This is the lid of a drone's removable battery. It covers two pouch cells and houses the latches that hold the pack in the aircraft.

Datum: x from the centreline, y toward the tail, z up from the ground; mm.

- Joint to the lower half at z 23.6, permanent; a tongue there is 0.4 high and 0.6 in from the outside. On it stands a bead 0.3 high, which melts in the weld.
- Tunnel: 30.9 wide, roof z 43.55, front y −20. Behind y 47 the pack fills the tail: x ±21, to y 55.
- Cells: 27 wide, y −10 to 46.5, z 22.5 to 40.1; allow 10 % swelling. Keep them off solder at y −13.2.
- Latches, one a side: y 48.5 to 52.3, z 23.7 to 40.9, travel 1.4. Inside the case a leg on each, x 14.6 to 19.6, reaches up to z 42.0 and guides it under the ceiling. Hooks pass forward at x 17.2 to 18.5, z 29.3 to 35.3.
- Latch springs push up to 5.4 N against x ±13, at y 50.4, z 32.3.
- Openings at the joint: contacts in front; USB-C (x −4.5) and key (x 6.5) behind.
- 100,000 a year.

Swelling sets the height. The cells are 17.6 mm thick, and a ceiling at z 42.1 leaves 2.0 mm over them, or 11 %. With a 1.2 mm top the lid ends at 43.3, just under the tunnel's roof.

I mould it in ABS for an ultrasonic weld to a lower half of the same plastic. A rebate takes that half's tongue.

The latches go in before the lid is closed, so their notches run up from the joint and are open below. The same shape lets the mould part without slides. Upright walls 1.2 mm thick back the springs at x ±13.

Two short ribs end 0.4 mm ahead of the cells and keep them off the solder, even if the pack is dropped on its nose. After a 1 m fall the cells, 55 g together, push with 270 N even if they take 2 mm to stop; that would bend ribs held only at the side wall to about 75 MPa, and ABS yields near 40. So a web 1 mm thick runs from each rib's inner edge forward to the nose wall, as high as the rib. Between web and side wall the rib spans 3.4 mm. Its half of the push, 39 N on each millimetre, bends it with 39 × 3.4² / 8 = 56 N mm; on a section modulus of 3.8 mm³ that is 15 MPa. The web is pressed to 7 MPa at most.

The ceiling's edges are rounded by 0.6 mm, except where the latches have to slide along them.

The model, in CadQuery:

```python
"""Battery top."""

import math
import cadquery as cq

WALL = 1.2
DRAFT = 0.7
COVE, RIB_ROOT = WALL / 2, WALL / 4  # radii of inside corners: between walls, and at the foot of a rib
PLAY = 0.1
SIDES = (1, -1)
HALF_W = 21
TAIL_PLAN = [(HALF_W, 53.8, 2), (0, 55.4, 150)]
PACK_HALF, PACK_TOP, PACK_Y, PACK_SEAM, CAP_Y = 15.2, 43.3, -20, 23.6, 47
CELL_Y = -10
PACK_STEP = 0.4
LATCH_Z, LATCH_H, LATCH_Y, LATCH_TRAVEL, LATCH_SEAT, LATCH_ARM = 32.3, 17.2, (48.5, 52.3), 1.4, 13, (17.2, 18.5)
KEY_X = 6.5
USB_X = -4.5
PLUG_HALF = 5.6


def tan(degrees):
    return math.tan(math.radians(degrees))


def rect(x0, x1, y0, y1):
    return [(x0, y0), (x1, y0), (x1, y1), (x0, y1)]


def both(half):
    """The whole of an outline that is given for x >= 0."""
    return [*half, *((-x, *rest) for x, *rest in reversed(half) if x)]


def outline(corners, inset=0.0, z=0.0, least=0.2):
    """A closed wire through counterclockwise corners (x, y, radius), moved inward by inset. No radius shrinks under least."""
    points, count = [cq.Vector(c[0], c[1], z) for c in corners], len(corners)
    ways = [(points[(k + 1) % count] - points[k]).normalized() for k in range(count)]
    turns = []
    for k, corner in enumerate(corners):
        a, b = ways[k - 1], ways[k]
        turn = a.cross(b).z
        tip = points[k] + (b - a) * (inset / turn)
        if len(corner) < 3 or not corner[2]:
            turns.append([tip])
            continue
        radius = max(corner[2] - math.copysign(inset, inset * turn), least)
        half = math.acos(a.dot(b)) / 2
        turns.append([
            tip - a * (radius * math.tan(half)),
            tip + (b - a).normalized() * (radius * (1 / math.cos(half) - 1)),
            tip + b * (radius * math.tan(half)),
        ])
    edges = []
    for k, turn in enumerate(turns):
        if len(turn) == 3:
            edges.append(cq.Edge.makeThreePointArc(*turn))
        edges.append(cq.Edge.makeLine(turn[-1], turns[(k + 1) % count][0]))
    return cq.Wire.assembleEdges(edges)


def prism(corners, z0, z1, inset=0.0, draft=DRAFT):
    """An outline drawn at z0 and extruded to z1, narrowing by the draft."""
    foot = outline(corners, inset, z0)
    if not draft:
        return cq.Workplane(obj=cq.Solid.extrudeLinear(foot, [], cq.Vector(0, 0, z1 - z0)))
    head = outline(corners, inset + (z1 - z0) * tan(draft), z1)
    return cq.Workplane(obj=cq.Solid.makeLoft([foot, head], True))


def edges_at(body, *places):
    """The edge nearest to each place, and to its mirror image."""
    edges = body.edges().vals()
    found = []
    for x, y, z in places:
        for side in SIDES:
            point = cq.Vertex.makeVertex(side * x, y, z)
            nearest = min(edges, key=lambda edge: edge.distance(point))
            if not any(nearest.isSame(edge) for edge in found):
                found.append(nearest)
    return body.newObject(found)


def and_mirror(body):
    return body.mirror("YZ", union=True)


def pack_plan(nose=1.5):
    return both([(PACK_HALF, PACK_Y, nose), (PACK_HALF, CAP_Y, 0), (HALF_W, CAP_Y, 0), *TAIL_PLAN])


def pack_room():
    """The inside of the upper half. The ceiling's edges stay square only where the latches' legs run."""
    room = prism(pack_plan(WALL + 2 * COVE), PACK_SEAM - 1, PACK_TOP - WALL, WALL)
    return room.faces(">Z").edges().filter(lambda edge: edge.Center().y < CAP_Y).fillet(COVE)


def pack_step(play=0.0):
    """The tongue all round the seam, which locates the halves for the weld."""
    return prism(pack_plan(), PACK_SEAM - 0.5, PACK_SEAM + PACK_STEP + play, WALL / 2 - play, 0)


inside = prism(pack_plan(), PACK_SEAM, PACK_TOP - WALL / 2, WALL / 2)
case = prism(pack_plan(), PACK_SEAM, PACK_TOP).faces(">Z").edges().chamfer(0.4)
case = case.cut(pack_room()).cut(pack_step(0.03))

# the latch springs' seats
seat = prism(rect(LATCH_SEAT - WALL, LATCH_SEAT, CAP_Y + 1.4, 53.6), LATCH_Z - 3, PACK_TOP - 0.5, 0.03, -0.5)
case = case.union(and_mirror(seat))

# the rib beside a latch's leg
guide = prism(rect(LATCH_SEAT + 0.2, HALF_W, LATCH_Y[1] + PLAY, LATCH_Y[1] + 2),
              LATCH_Z + LATCH_H / 2 - 0.5, PACK_TOP, draft=-0.55)
case = case.union(and_mirror(guide.intersect(inside)))

ribs = [(10, PACK_Y), (11, PACK_Y), (11, CELL_Y - 1.4), (PACK_HALF, CELL_Y - 1.4), (PACK_HALF, CELL_Y - 0.4), (10, CELL_Y - 0.4)]  # a rib and its web to the nose
stop = prism(ribs, PACK_SEAM + 1.2, PACK_TOP, draft=-0.5)  # keeps the cells off their leads' lands
case = case.union(and_mirror(stop.intersect(inside)))

# Notches in the seam for the contact socket, the USB-C socket and the power button.
for x, y, width, depth, high in [(0, PACK_Y + 0.25, 2 * (PLUG_HALF + PLAY), 2.5, 1.7),
                                 (USB_X, 54.8, 9.2, 4.4, 1.75),
                                 (KEY_X, 54.8, 4.4, 4.4, 1.25)]:
    case = case.cut(cq.Workplane("XY", origin=(x, y, PACK_SEAM)).box(width, depth, 2 * high))

latch = prism(rect(16.1, 23, *LATCH_Y), PACK_SEAM - 1, LATCH_Z + LATCH_H / 2 + PLAY, -0.26, 0.5)
arm = prism(rect(LATCH_ARM[0] - LATCH_TRAVEL, LATCH_ARM[1], CAP_Y - 1, CAP_Y + 2), PACK_SEAM - 1, LATCH_Z + 3 + PLAY, -0.12, 0.5)
case = case.cut(and_mirror(latch)).cut(and_mirror(arm))

wall, tail = PACK_HALF - WALL, TAIL_PLAN[1][1] - 2
case = edges_at(case, (0, tail, PACK_TOP - WALL)).fillet(COVE)
roots = [(wall, CELL_Y - 1.4), (wall, CELL_Y - 0.4), (LATCH_SEAT, tail), (PACK_HALF, CAP_Y)]
case = edges_at(case, *((x, y, LATCH_Z + 5) for x, y in roots)).fillet(RIB_ROOT)

result = case
```
